- Lower body half of a 182 g folding quadcopter; 60,000 a year.
- Datum: floor, rotor centre; nose −y; mm.
- Upper shell: seam z 35.7 ahead of y 12, z 27.5 behind y 21. Its 3.8 bosses meet this part at (±26, −35), (±26.7, 36.5), (±14.5, −42.8). Its two tabs, x ±28.7 to ±30.8, y −46.8 to −43.6, reach 1.1 below the seam.
- Nose band: its tongue, x ±14, hangs behind this part's front wall down to z 34.1, with its back at y −61.
- Arms turn at the first two pairs: bores 6.6, undersides z 36.5 and 13, rings 4.8 and 7 high, on 0.8 shims. Rear arms swing 120° forward from 30° aft. Detent strips 26 × 4.4 press the 11 mm rings from inboard.
- Battery enters from the tail: 35 × 15.1 at y −3.75, 36.3 × 16.4 at y 68; barb 1.25 deep, ending at y 64. Its plug: 15 wide, z 14.5–22.5.
- Boards: flight (±13.3, −2.3 and 55.5), z 32; video (±12, −11.5), z 18; lights (±20.9, −54.5).
- Antennas: y −54.6 and 64.
- Camera bosses: (±11, −49.8), z 32; its ribbon and lead rise at x 2.4 and −3, y −39.6. Belly cover: 20.8 × 27.6, centred y −21.1. Pads: (±12, 46), z 2.
- Load: 5 N vertically at a motor, 78 mm from its hinge.

Everything hangs on this piece, so I make the battery's room a box section that runs from the bulkhead to the tail and serves as the spine. The flight board's posts stand on its roof.

ABS, injection moulded, suits the screws, the glue and 60,000 a year. The mould parts along the seam, and one slide draws the tunnel's core out at the tail. For that the tunnel widens by 1.3 mm over 74 mm.

The arms turn on hollow posts, 6.4 mm across, which leaves 0.2 mm of play in their bores. Each post takes the upper boss 1.2 mm deep in its top and a screw from below. Walls are mostly 1.1 mm, but the floor under the rear hinges is 2.2, since those housings stand out from the body. The sides of each rear housing are the arm's two stops. Ledges carry the ends of the detent strips and leave their middles free to bend.

A window in the belly, 12 mm long, catches the battery's barb and lets a fingertip free it.

The belly cover's screw at (−6.6, −31.1) goes into a boss that hangs over the hatch on a rib. If that rib ended on the hatch's rim, it would stand on only 1.9 × 1.2 mm, and a driving torque of 0.02 N m would shear the joint at 32 MPa, where ABS bears about 25. So the rib slants on to the video board's rest at (−13, −29.1) and goes down to the floor there. It stands on 3.8 × 1.2 mm, which brings the joint to 14 MPa.

CAD program (CadQuery, mm):

```python
"""Lower shell."""

import math
import cadquery as cq

WALL = 1.1
BODY_WALLS = 1.1  # the body's sides are so many walls thick
DRAFT, FINE_DRAFT = 1.0, 0.5
GAP = 0.1  # on each side of covers, inserts and pegs
LEAD_IN = 0.3


class Tapping:
    def __init__(self, length, pilot, clear, boss):
        self.length, self.pilot, self.clear, self.boss = length, pilot, clear, boss


BODY_SCREW = Tapping(length=5, pilot=1.35, clear=2.0, boss=3.8)
SMALL_SCREW = Tapping(length=5, pilot=1.1, clear=1.7, boss=3.3)
BELLY_Z = 8.5
CHIN_Z = 32
SEAM_Z = 35.7
TAIL_SEAM_Z = 27.5
NOSE_Y, BAY_Y, TAIL_Y = -64, -37.5, 68
SPINE_X = 19.6
KNEE, NOSE_CORNER = (18, -62.6), (30.2, -55.2)
NOSE = [(0, NOSE_Y, 150), (*KNEE, 6), (*NOSE_CORNER, 2.5)]
WING = [*NOSE, (32.7, -28, 5), (17, -9, 2)]  # floor under the front arms
TUB = [(15.8, BAY_Y, 3), (SPINE_X, -14, 30), (SPINE_X, TAIL_Y + 1.2, 2.3)]
SEAM = [(-80, SEAM_Z), (12, SEAM_Z), (21, TAIL_SEAM_Z), (90, TAIL_SEAM_Z)]  # y, z
CHIN = [(17, CHIN_Z), (30, 34.3), (40, 34.5), (40, 51.5)]  # x, z
CHIN_STEP = (16.9, -49.5)  # the folded rear motors pass outside it
SHOULDER_X = 36
EAR = [(15, 20.6), (22, 22), (33.5, 29.5, 5), (33.5, 45, 2), (27.5, 46.5), (21.5, 51), (15, 52)]  # housing of a rear hinge
EAR_FLOOR = 2.2
NOSE_SCREW, NOSE_POST_Z = (14.5, -42.8), 39.5  # behind the camera's cheeks, where a driver passes
PAD_AT, PAD_D, PAD_H = (12, 46), 7, 2
TAB_Y = (54, 63)  # tabs that locate the upper shell
NOSE_ANGLE = math.degrees(math.atan2(NOSE_CORNER[1] - KNEE[1], NOSE_CORNER[0] - KNEE[0]))
STAR_X, STAR_Z = 23.7, 39.3
LIGHT_BOARD, LIGHT_BOARD_BACK = (11, 6.4, 1.0), 5.4
POST_D = 6.4
POST_BORE = 3.8
RING_D = 11
SHIM_T = 0.8
END_PLAY = 0.1
SPIGOT_H = 1.2
STEP_X = 6.3
PILLAR_TAB = (28.7, 30.8, -46.8, -43.6)
LEAF_L = 26
LEAF_SPAN = 24
LEAF_H = 4.4
LEAF_T = 0.46
LEAF_VEE, LEAF_FLANK, LEAF_BEND_R = 2.2, 40, 4 * LEAF_T  # the vee's half width and the angle of its sides
NOTCH_DEPTH = 0.6
LEAF_NOSE_R = LEAF_BEND_R + LEAF_T
LEAF_CREST = LEAF_VEE * math.tan(math.radians(LEAF_FLANK)) + LEAF_NOSE_R - LEAF_BEND_R / math.cos(math.radians(LEAF_FLANK))
LEAF_SEAT, LEAF_BACK = RING_D / 2 - NOTCH_DEPTH + LEAF_CREST, 7.3  # its ledges and the wall behind it, from the hinge's axis


class Arm:
    def __init__(self, pivot, z, sweep, fold, ring_h, plan):
        self.pivot, self.z, self.sweep, self.fold = pivot, z, sweep, fold
        self.ring_h, self.plan = ring_h, plan


FRONT = Arm(pivot=(26, -35), z=36.5, sweep=-30, fold=116, ring_h=4.8,
            plan=((3.7, 4.5), (9, 4.5, 6), (15, 6, 12), (68.5, 6, 4), (73, 8.2)))
REAR = Arm(pivot=(26.7, 36.5), z=13, sweep=30, fold=-120, ring_h=7,
           plan=((3.7, 4.3), (64.8, 4.3, 4), (68.5, 7)))
CUP_H = 2.3
TILT_Y = -53
BRACKET_SCREW = (11, 3.2)
BRACKET_BOSS_H = 4.4
TUNNEL = [(-4, 17.5, 17.75, 10.25, 25.75), (TAIL_Y + 2, 18.15, 18.4, 9.6, 26.4)]
LATCH_X = 8
BARB_Y = (58, 64)
FINGER_WINDOW = 12
CONTACT_X = 6
CONTACT_Z = (14.5, 22.5)
CONTACT_FLANGE = (7.5, 2.6)
ROOF_HOLES, ROOF_HOLE_D = [(x, y) for x in (-9.5, 0, 9.5) for y in (7, 16, 25, 34, 49) if (x, y) != (0, 49)] + [(0, 54)], 7
BELLY_SLOTS, BELLY_SLOT = (9, 4, 3), (12, 1.8)  # count, pitch and y of the first; half length and width
FLIGHT_AT = (0, 25, 32)
FLIGHT_HOLES = [(s * 13.3, y) for s in (1, -1) for y in (-27.3, 30.5)]
SWITCH_AT = (0, 17)
VIDEO_AT = (0, -21.5, 18)
VIDEO_HOLES, VIDEO_REST_X = [(12, 10), (-12, 10)], 13
RIBBON_SOCKETS = [(4.8, -7.6), (-7.4, -7.6)]
HATCH = [(10.5, -35, 2), (10.5, -7.2, 2)]
HATCH_SCREWS = [(-6.6, -31.1), (6.6, -11.1)]
CABLE_SLOT = (-7, 7, -41.5, -38.3)
ANTENNA_D, ANTENNA_L = 1.4, 31  # a quarter of the wave at 2.4 GHz
ANTENNA_AT = [((0, -54.6, CHIN_Z + 8), CHIN_Z + WALL), ((-1.5, 64, TAIL_SEAM_Z + 6), TAIL_SEAM_Z)]  # its middle, and the floor of its cradles
FORWARD = "XZ"  # x, z; its normal points to the nose
SIDEWAYS = "YZ"  # y, z


def slope(angle):
    return math.tan(math.radians(angle))


def rect(x0, x1, y0, y1, r=0):
    return [(x0, y0, r), (x1, y0, r), (x1, y1, r), (x0, y1, r)]


def about_y(half):
    return [*half, *((-x, *rest) for x, *rest in reversed(half) if x)]


def closed(line, level):
    """An open line, closed down or up to a level."""
    return [*line, (line[-1][0], level), (line[0][0], level)]


def pair(at):
    return [at, (-at[0], *at[1:])]


def sketch(corners, z=0, inset=0, plane="XY"):
    """The wire of an outline at height z, with its sides moved in by inset."""
    points = [cq.Vector(*c[:2]) for c in corners]
    sense = math.copysign(1, sum(a.cross(b).z for a, b in zip(points, points[1:] + points[:1])))
    bends = []
    for k, (point, corner) in enumerate(zip(points, corners)):
        come, go = (point - points[k - 1]).normalized(), (points[(k + 1) % len(points)] - point).normalized()
        turn = math.atan2(come.cross(go).z, come.dot(go))
        inward = cq.Vector(0, 0, sense).cross(come + go).normalized()
        point = point + inward * (inset / math.cos(turn / 2))
        convex = math.copysign(1, turn * sense)
        r = max(corner[2] - convex * inset, 0.15) if corner[2:] and corner[2] else 0
        reach, rise = r * math.tan(abs(turn) / 2), r / math.cos(turn / 2) - r
        bends.append((point - come * reach, point + inward * (convex * rise), point + go * reach))
    outline = cq.Workplane(plane).workplane(offset=z).moveTo(bends[0][0].x, bends[0][0].y)
    for (start, middle, end), following in zip(bends, bends[1:] + bends[:1]):
        if start != end:
            outline = outline.threePointArc(middle, end)
        outline = outline.lineTo(following[0].x, following[0].y)
    return outline.close()


def pad(corners, z0, z1, draft=0, inset=0, at=None, plane="XY", both=False):
    """Extrudes an outline from z0 to z1, narrowing that way by the draft. It is true to size at z0, or at `at`; both adds its mirror image."""
    if draft:
        way = math.copysign(slope(draft), draft * (z1 - z0))
        wires = [sketch(corners, z, inset + (z - (z0 if at is None else at)) * way, plane).val() for z in (z0, z1)]
        solid = cq.Workplane(obj=cq.Solid.makeLoft(wires, True))
    else:
        solid = sketch(corners, z0, inset, plane).extrude(z1 - z0)
    return solid.mirror("YZ", union=True) if both else solid


def turned(profile, places=((0, 0),), plane="XY"):
    """Revolves a profile of (radius, z) about the plane's normal, at each of the places."""
    solid = sketch(profile, plane="XZ").revolve(360, (0, 0, 0), (0, 1, 0)).val()
    return cq.Workplane(plane).pushPoints(places).eachpoint(lambda loc: solid.moved(loc), True)


def post(places, d, z0, z1, draft=FINE_DRAFT, lead=0, plane="XY"):
    """Round bosses, d across at z0 and narrowing toward z1, with a chamfer at the tip."""
    r = d / 2 - abs(z1 - z0) * slope(draft)
    tip = [(r, z1 - math.copysign(lead, z1 - z0)), (r - lead, z1)] if lead else [(r, z1)]
    return turned([(0, z0), (d / 2, z0), *tip, (0, z1)], places, plane)


def bore(places, d, z0, z1, draft=FINE_DRAFT, lead=0):
    """Round holes, d across at their mouth z0, with a chamfer there."""
    mouth = [(d / 2 + lead, z0), (d / 2, z0 + math.copysign(lead, z1 - z0))] if lead else [(d / 2, z0)]
    return turned([(0, z0), *mouth, (d / 2 - abs(z1 - z0) * slope(draft), z1), (0, z1)], places)


def screw_boss(body, places, screw, face, root, grip=WALL):
    """Bosses from root to face, cored for a screw that has first passed through grip."""
    way = math.copysign(1, root - face)
    return (
        body
        .union(post(places, screw.boss + 2 * abs(root - face) * slope(DRAFT), root, face, DRAFT))
        .cut(bore(places, screw.pilot, face, face + way * (screw.length - grip + 0.5), 0, 0.15))
    )


def under_seam():
    return pad(closed(SEAM, -30), -70, 70, plane=SIDEWAYS)


def beside(arm, turn, s, y):
    """The point of the body at s, y of a left arm that is folded by turn."""
    angle = math.radians(arm.sweep + turn)
    return (arm.pivot[0] + s * math.cos(angle) - y * math.sin(angle), arm.pivot[1] + s * math.sin(angle) + y * math.cos(angle))


def root_side(arm):
    return arm.plan[0][1] + 0.02


def ring_top(arm):
    return arm.z + arm.ring_h + END_PLAY


def lower_skin(inset=0):
    """The tub and the chin as one solid, with every face moved in by inset."""
    chin = (
        pad(about_y(WING), SEAM_Z + 1, CHIN_Z - 1, 6, inset, at=SEAM_Z)
        .intersect(pad(about_y(CHIN), 0, -NOSE_Y + 2, inset=inset, plane=FORWARD))
        .cut(pad(rect(CHIN_STEP[0], SHOULDER_X + 4, CHIN_STEP[1], 0, 2), CHIN_Z - 1, SEAM_Z - WALL + 1.5 * inset, 2, -inset, both=True))
    )
    return (
        pad(about_y(TUB), SEAM_Z + 1, BELLY_Z + inset, DRAFT, BODY_WALLS * inset, at=TAIL_SEAM_Z)
        .faces("<Z").edges().fillet(2 - inset)
        .cut(pad(rect(-SHOULDER_X, SHOULDER_X, TAIL_Y, TAIL_Y + 5), SEAM_Z + 2, 0, -DRAFT, -inset, at=TAIL_SEAM_Z))  # the tunnel's mouth
        .union(chin)
    )


def tunnel():
    """The room of the battery. It widens toward the tail, where its core is drawn."""
    wires = [sketch(about_y([(low, floor, 1.5), (high, top, 0.5)]), -y, plane=FORWARD).val() for y, low, high, floor, top in TUNNEL]
    return cq.Workplane(obj=cq.Solid.makeLoft(wires, True))


def pad_posts(body, places, root, end):
    """Hollow posts under the belly, which a rubber pad closes."""
    return (
        body
        .union(post(places, PAD_D + 0.4, root + 0.2, end, DRAFT))
        .cut(bore(places, PAD_D - 2.4, end, root, DRAFT))
    )


def hollow_post(body, places, under, top):
    """A post that takes a boss of the upper shell in its top, and the screw from below."""
    return (
        body
        .union(post(places, POST_D, under + WALL / 2, top, lead=LEAD_IN))
        .cut(bore(places, BODY_SCREW.boss + 2 * GAP, top, top - SPIGOT_H, 0, 0.2))
        .cut(bore(places, POST_BORE, under - 1, top - SPIGOT_H - WALL))
        .cut(bore(places, BODY_SCREW.clear, top, under, 0))
    )


def nose_frame(back):
    """The plane behind the left light, square to the nose's slanted face."""
    y = KNEE[1] + (STAR_X - KNEE[0]) * slope(NOSE_ANGLE)
    angle = math.radians(NOSE_ANGLE)
    along = (math.cos(angle), math.sin(angle), 0)
    return cq.Plane(origin=(STAR_X - back * along[1], y + back * along[0], 0), xDir=along, normal=(0, 0, 1))


def rear_swing():
    """The sector that a rear arm sweeps. Its sides are the arm's two stops."""
    w, reach = root_side(REAR), 16
    return [beside(REAR, 0, 0, w), beside(REAR, 0, reach, w), beside(REAR, REAR.fold / 2, 1.5 * reach, 0), beside(REAR, REAR.fold, reach, -w),
            beside(REAR, REAR.fold, 0, -w)]


def rear_hinge_room():
    """The room of a rear arm's ring and leaf, and the sector that the arm sweeps."""
    (x, y), floor = REAR.pivot, REAR.z - SHIM_T
    back, lip, reach = x - LEAF_BACK, x - LEAF_SEAT + 0.25 + LEAF_T, LEAF_L / 2 + GAP
    leaf_room = pad(
        [(back, y - reach), (x, y - reach), beside(REAR, 0, STEP_X, root_side(REAR) - 0.3), (x, y + 8), (lip, y + reach), (back, y + reach)],
        floor, TAIL_SEAM_Z + 1, -FINE_DRAFT, at=REAR.z + REAR.ring_h - LEAF_H, both=True)
    return leaf_room.union(pad(rear_swing(), floor, TAIL_SEAM_Z + 1, -FINE_DRAFT, at=REAR.z, both=True))


BRACKET_CUPS, BRACKET_SEAT_Z = pair((BRACKET_SCREW[0], TILT_Y + BRACKET_SCREW[1])), CHIN_Z + BRACKET_BOSS_H + WALL

bulkhead, floor = TUNNEL[0][0], BELLY_Z + WALL
sponson = REAR.z - SHIM_T
room = lower_skin(WALL).cut(pad(rect(-SHOULDER_X, SHOULDER_X, bulkhead - WALL, TAIL_Y + 9), TAIL_SEAM_Z, 0, -FINE_DRAFT))
(boss_x, boss_y), (rest_x, rest_y) = HATCH_SCREWS[0], (-VIDEO_REST_X, VIDEO_AT[1] + RIBBON_SOCKETS[0][1])
# from the cover's front boss over the hatch's rim to the video board's rest, and down to the floor there
cover_rib = pad([(boss_x, boss_y - 0.63), (rest_x, rest_y - 0.63), (rest_x, rest_y + 0.63), (boss_x, boss_y + 0.63)],
                floor - 0.2, BELLY_Z + CUP_H + 4, FINE_DRAFT, at=BELLY_Z + CUP_H)
cover_rib = cover_rib.cut(pad(about_y(HATCH), BELLY_Z, BELLY_Z + CUP_H, inset=-WALL / 2))  # keeps the hatch clear
shell = (
    lower_skin()
    .intersect(under_seam())
    .union(pad(EAR, TAIL_SEAM_Z, sponson - EAR_FLOOR, FINE_DRAFT, both=True))
    .cut(room)
    .cut(tunnel())
    .cut(rear_hinge_room())
)

# Hinges
for arm, thick in ((FRONT, WALL), (REAR, EAR_FLOOR)):
    (x, y), base, top = arm.pivot, arm.z - SHIM_T, ring_top(arm) - END_PLAY
    shell = hollow_post(shell, pair(arm.pivot), base - thick, ring_top(arm))
    back = x - LEAF_BACK
    if arm is FRONT:
        shell = shell.union(pad(rect(back - 1.3, back, y - LEAF_L / 2 - 1.2, y + LEAF_L / 2 + 1.2), base - 0.5, top, FINE_DRAFT, at=base, both=True))
    for s in (1, -1):
        end = y + s * (LEAF_L / 2 + GAP)
        if arm is FRONT:
            shell = shell.union(pad(rect(back - 0.5, back + 1.7, end, end + s * 1.4), base - 0.5, top - 0.1, FINE_DRAFT, at=base, both=True))
        ledge = rect(back - 0.4, x - LEAF_SEAT, end + s * 0.6, y + s * LEAF_SPAN / 2)
        shell = shell.union(pad(ledge, base - 0.4, top - 0.2, FINE_DRAFT, at=top - LEAF_H, both=True))
        shell = shell.union(pad(rect(back - 0.3, back + 1.6, end + s * 0.5, end - s * 1.5), base - 0.3, top - LEAF_H, FINE_DRAFT, both=True))  # under the leaf
shell = shell.cut(pad(rect(PILLAR_TAB[0], SHOULDER_X, *PILLAR_TAB[2:]), CHIN_Z, SEAM_Z + 1, inset=-GAP, both=True))

# Nose
shell = shell.union(post(pair(NOSE_SCREW), POST_D + 0.4, SEAM_Z - WALL / 2, CHIN_Z))
shell = hollow_post(shell, pair(NOSE_SCREW), CHIN_Z, NOSE_POST_Z)
shell = (
    shell
    .union(post(BRACKET_CUPS, POST_D, CHIN_Z + WALL / 2, BRACKET_SEAT_Z))
    .cut(bore(BRACKET_CUPS, BODY_SCREW.boss + 2 * GAP, CHIN_Z, BRACKET_SEAT_Z - WALL, lead=LEAD_IN))
    .cut(bore(BRACKET_CUPS, BODY_SCREW.clear, BRACKET_SEAT_Z, CHIN_Z, 0))
    .cut(pad(rect(*CABLE_SLOT, 1), CHIN_Z - 0.5, CHIN_Z + 2))
    .union(pad(rect(3.1, 4.5, NOSE_Y + 2.95, NOSE_Y + 5.5), CHIN_Z + 0.5, STAR_Z, FINE_DRAFT, both=True))  # ribs behind the band
)
length, _, thick = LIGHT_BOARD
lamp = nose_frame(LIGHT_BOARD_BACK)
for s in (1, -1):
    shell = shell.union(pad(rect(s * (length / 2 - 0.8), s * (length / 2 + 1.3), -1.3, thick + 1.3), CHIN_Z + 1.45 + 0.7 * s, SEAM_Z + 2.8, FINE_DRAFT,
                            plane=lamp, both=True))
shell = shell.cut(pad(rect(-length / 2, length / 2, 0, thick), SEAM_Z, SEAM_Z + 4, inset=-GAP, plane=lamp, both=True))
for (_, y, z), foot in ANTENNA_AT:
    shell = shell.union(pad(rect(5, 6.4, y - 2, y + 2), foot - 0.4, z, FINE_DRAFT, both=True))
    shell = shell.cut(post([(y, z)], ANTENNA_D + 2 * GAP, -ANTENNA_L / 2, ANTENNA_L / 2, 0, plane=SIDEWAYS))

# Belly bay
side, behind = CONTACT_FLANGE[0] + GAP, bulkhead - CONTACT_FLANGE[1] - GAP
shell = shell.union(pad(
    [(side, bulkhead - WALL / 2), (side + 1.4, bulkhead - WALL / 2), (side + 1.4, behind - 1.4), (side - 2.6, behind - 1.4), (side - 2.6, behind),
     (side, behind)], floor - 0.2, CONTACT_Z[1], FINE_DRAFT, at=CONTACT_Z[0], both=True))  # grooves for the contact block
shell = screw_boss(shell, [(VIDEO_AT[0] + x, VIDEO_AT[1] + y) for x, y in VIDEO_HOLES], BODY_SCREW, VIDEO_AT[2], floor - 0.2)
shell = (
    shell
    .union(post(pair((VIDEO_REST_X, VIDEO_AT[1] + RIBBON_SOCKETS[0][1])), 2.2, floor - 0.2, VIDEO_AT[2], DRAFT))  # carry the board under its ribbon sockets
    .union(pad(about_y(HATCH), floor - 0.3, BELLY_Z + CUP_H, inset=-WALL))
    .cut(pad(about_y(HATCH), BELLY_Z - 1, floor))
    .cut(pad(about_y(HATCH), BELLY_Z, floor + 2, inset=WALL))
    .union(cover_rib)
)
for x, y in HATCH_SCREWS[1:]:  # this rib runs into the video board's boss and ends short of its pilot
    shell = shell.union(pad(rect(x, math.copysign(HATCH[0][0] + 0.8, x), y - 0.6, y + 0.6), BELLY_Z + CUP_H, BELLY_Z + CUP_H + 4, FINE_DRAFT))
shell = (
    shell
    .union(post(HATCH_SCREWS, SMALL_SCREW.boss + 0.2, BELLY_Z + CUP_H, BELLY_Z + CUP_H + 5.4))
    .cut(bore(HATCH_SCREWS, SMALL_SCREW.pilot, BELLY_Z + CUP_H, BELLY_Z + CUP_H + 4.4, 0, 0.15))
)

# Tunnel
posts = [(FLIGHT_AT[0] + x, FLIGHT_AT[1] + y) for x, y in FLIGHT_HOLES]
shell = screw_boss(shell, posts, BODY_SCREW, FLIGHT_AT[2], TAIL_SEAM_Z - 0.2)
switch = [(FLIGHT_AT[0] + SWITCH_AT[0], FLIGHT_AT[1] + SWITCH_AT[1])]
shell = (
    shell
    .union(post(switch, 2.2, TAIL_SEAM_Z - 0.2, FLIGHT_AT[2], DRAFT))  # carries the board under the switch
    .cut(bore(ROOF_HOLES, ROOF_HOLE_D, TAIL_SEAM_Z, TUNNEL[0][4] - 1, 0))
    .cut(pad(rect(-CONTACT_X, CONTACT_X, bulkhead - 2, bulkhead + 6), CONTACT_Z[0], TAIL_SEAM_Z + 1, -FINE_DRAFT, -GAP))
    .cut(pad(rect(-LATCH_X - 0.5, LATCH_X + 0.5, BARB_Y[1] + 0.2 - FINGER_WINDOW, BARB_Y[1] + 0.2), BELLY_Z - 1, floor + 1.5))
)
count, pitch, first = BELLY_SLOTS
slots = pad(rect(1.2, BELLY_SLOT[0], -BELLY_SLOT[1] / 2, BELLY_SLOT[1] / 2), BELLY_Z - 1, floor + 1, both=True)
for k in range(count):
    shell = shell.cut(slots.translate((0, first + k * pitch, 0)))
for y in TAB_Y:
    shell = shell.union(pad(rect(SPINE_X - 2.75, SPINE_X - 1.35, y - 2, y + 2), TAIL_SEAM_Z - 0.2, TAIL_SEAM_Z + 2.5, both=True))
shell = pad_posts(shell, pair(PAD_AT), BELLY_Z, PAD_H)

result = shell
```
